- Job: the vertical member of a water-jetting robot's lift. It carries the tool and slides through a fixed guide.
- Datum: its lower end and its centreline.
- Guide: four rollers with 90° grooves, in two pairs 250 mm apart. They need two straight ridges whose flanks meet 51 mm either side of the centreline, 44 mm towards the guide.
- At the lowest setting the upper rollers' axes lie 713 mm above the datum.
- Travel: 340 mm, ended by two bars 24 mm high that strike a fixed pad 84 mm high. An M10 bolt holds each bar.
- Drive: a toothed rack 395 mm long and 30 wide, centred at 468 and 18 mm towards the guide, its back 40 mm to one side of the centreline. It has three M5 screws 150.8 apart and a 6 mm dowel midway between the lower two, all 10.5 mm towards the guide.
- Tool: two M10 bolts at 53 and 198.
- A small sensor flag at 418.
- Inside: an aluminium plug in each end, 255 mm long in the lower and 108 in the upper, with 0.3 mm of play all round. They bear the clamp of the M10 bolts.
- Loads: 600 N upward, 133 mm off the centreline; 530 N sideways, at worst on a diagonal, up to 582 mm below the lower rollers; 6.3 kN along the post on a bar that strikes the pad at full speed.
- Wet, gritty. 40 a year; the machines also need 550 m a year of straight members with the same ridges.

The ridges must be straight and repeat on 550 m of other members, so one extrusion die in 6063-T6 serves them all. The post is then sawn and drilled.

The section is a closed box with 3.5 mm walls and a ridge at each corner. The worst side load bends it with 530 × 0.582 = 308 N m, about 9 MPa at a corner of the plain section. The wall under the rack is 7.5 mm thick, to give the M5 screws thread.

The stop bolts stand 448 mm apart: 340 of travel, 84 of pad and 24 for two half bars. I put them at 233 and 681. The length of 735 leaves 22 mm of post above the upper rollers' axes at the lowest setting. A bar strikes the pad with 6.3 kN. Even if one wall took all of it from the M10 bolt, the hole would bear 6300 / (10 × 3.5) = 180 MPa, and 6063-T6 yields in bearing at about 1.6 × 170 = 270.

Bolts cross both side walls in 11 mm holes. Tightened to 40 N m, an M10 bolt pulls with about 20 kN, which would fold the 3.5 mm walls into an empty hollow, so the plugs go in first. The flag needs only two 4 mm holes for tapping screws in the thin wall. Both sawn ends get a 0.3 mm chamfer, because hands meet them.

The model, in FreeCAD:

```python
"""Post. X runs up it from the middle of its length, Y towards the guide, and the rack lies on the -Z side.
The heights below count from the ground, 147 mm under the post's lower end."""

import math
import FreeCAD as App
import Part
from FreeCAD import Vector

CLEAR = {3: 3.4, 4: 4.5, 5: 5.5, 6: 6.6, 8: 9, 10: 11, 12: 13.5}
SHEET_BREAK = 0.3
MODULE = 2
TOOTH_PITCH = math.pi * MODULE
RACK_WIDTH = 30
LIFT_RACK_SCREWS = [k * TOOTH_PITCH for k in range(-24, 24 + 1, 24)]  # each in a tooth
RACK_Y, RACK_SCREW_Y = 18, 10.5  # from the beam's middle
RACK_DOWEL = (6, 14)
RACK_RELIEF = 1  # between the rack and the wall of its channel
BEAM, WEB, WALL = 100, 88, 3.5
LIP = 36  # the lips begin this far above and below the middle
DECK, RIDGE_Y, RIDGE_FLAT = 45, 44, 2
RACK_BED, FLOOR_WALL = 40, 7.5
CAVITY = (WEB / 2 - WALL, FLOOR_WALL - RACK_BED, DECK - WALL)  # half width, floor, roof
CAVITY_CHAMFER = 6  # at the hollow's corners
CROSS_BOLT = 54  # from a beam's end
FLAG_FACE = 0.5  # from the beam's middle, away from the guide
POST_BOTTOM = 147
POST_LENGTH = 735
POST_MID = POST_BOTTOM + POST_LENGTH / 2
LIFT_RACK_Z = 615
BASE_BOLTS = (200, 345)
STOP_BOLTS = (380, POST_BOTTOM + POST_LENGTH - CROSS_BOLT)
LIFT_FLAG_Z = 565
LIFT_FLAG_SCREWS = (-17, -29)
TAPPING_SCREW = (4.8, 13, 4)  # with its core hole
X, Y, Z = Vector(1, 0, 0), Vector(0, 1, 0), Vector(0, 0, 1)


def bore(bar, spots, out, d, depth):
    """A hole below each spot, where out points out of the face."""
    return bar.cut([Part.makeCylinder(d / 2, depth, spot, out * -1) for spot in spots])


def brush_ends(bar, length):
    """Breaks the edges of both sawn ends."""
    edges = [e for e in bar.Edges if abs(e.CenterOfMass.x) > length / 2 - 0.01]
    return bar.makeChamfer(SHEET_BREAK, edges)


def prism(points, length):
    """A bar along X, centred on its length, from the (y, z) points of its section."""
    corners = [Vector(-length / 2, y, z) for y, z in points]
    return Part.Face(Part.makePolygon(corners + corners[:1])).extrude(X * length)


def cavity():
    """The beams' hollow."""
    half, floor, roof = CAVITY
    c = CAVITY_CHAMFER
    side = [(half - c, roof), (half, roof - c), (half, floor + c), (half - c, floor)]
    return side + [(-y, z) for y, z in reversed(side)]


def beam_section():
    half, tip, rib = BEAM / 2, RIDGE_FLAT / 2, RACK_Y + RACK_WIDTH / 2 + RACK_RELIEF
    ridge = [(2 * RIDGE_Y - half, DECK), (RIDGE_Y - tip, half), (RIDGE_Y + tip, half), (half, DECK), (half, LIP), (WEB / 2, LIP)]
    side = ridge + [(y, -z) for y, z in reversed(ridge)] + [(rib, -DECK), (rib, -RACK_BED)]
    return side + [(-y, z) for y, z in reversed(side)]


def rack_dowel(screws):
    """Between the two middle screws."""
    middle = len(screws) // 2
    return (screws[middle - 1] + screws[middle]) / 2


def beam(length, bolts, rack_screws):
    bar = prism(beam_section(), length).cut(prism(cavity(), length))
    bar = bore(bar, [Vector(x, BEAM / 2, 0) for x in bolts], Y, CLEAR[10], BEAM)
    for xs, d in ((rack_screws, 5), ([rack_dowel(rack_screws)], RACK_DOWEL[0])):
        bar = bore(bar, [Vector(x, RACK_SCREW_Y, -RACK_BED) for x in xs], Z * -1, d, FLOOR_WALL)
    return bar


post = beam(POST_LENGTH, [z - POST_MID for z in BASE_BOLTS + STOP_BOLTS], [LIFT_RACK_Z - POST_MID + x for x in LIFT_RACK_SCREWS])
post = bore(post, [Vector(LIFT_FLAG_Z - POST_MID, y - FLAG_FACE, DECK) for y in LIFT_FLAG_SCREWS], Z, TAPPING_SCREW[2], WALL)
post = brush_ends(post, POST_LENGTH)

result = post
Part.show(result)
```
